Design the hoop that holds a solid knobbed tyre on the wheels of a one-tonne concrete machine. Four per machine make 600 a year, and the tooling money is small.

Measure from the wheel's midplane and axis:
- Tyre 80/100-20: bead seat 508 mm in diameter, 50 mm between the flanges at their outer edge.
- An aluminium wheel disc, 479.7 mm across and 15 mm thick, fills the inside from 2 to 17 mm outboard.

A front wheel carries 4.4 kN; count on 9 kN over bumps. Drive torque peaks at 800 N m. The wheels stand in wet concrete and are hosed down every day.

One constant section all the way round suits an extruded profile rolled to a hoop. The main special tool is an extrusion die, against a mould for a cast wheel. 6063 rolls well while soft; it is aged after the disc is welded in, which brings back strength that the weld heat would take.

The bead seats are 508 mm across, with flanges up to 540 mm and 60 mm wide overall. Between them the section drops to a well of 490 mm.

Inside is a flat of 480 mm diameter, 34 mm wide. The disc enters with 0.3 mm of play and lies wholly on it, its outer face level with the flat's edge, where the weld is easy to reach.

The wall under the well is 5 mm. Peak torque puts 800 / 0.24 = 3.3 kN round a 1.5 m joint, which is little for any weld. Powder coating keeps cement off the metal.

The model, in CadQuery:

```python
"""Rim."""

import cadquery as cq

RIM_R = 240
RIM = [(RIM_R, -17), (RIM_R, 17), (250, 24), (253, 29), (270, 30), (270, 25), (256, 24), (254, 19), (245, 12), (245, -12), (254, -19), (256, -24), (270, -25), (270, -30), (253, -29), (250, -24)]


def turned(profile):
    """A body of revolution about z, from corners (radius, z)."""
    return cq.Workplane("XZ").polyline(profile).close().revolve(360, (0, 0), (0, 1))


rim = turned(RIM)

result = rim
```
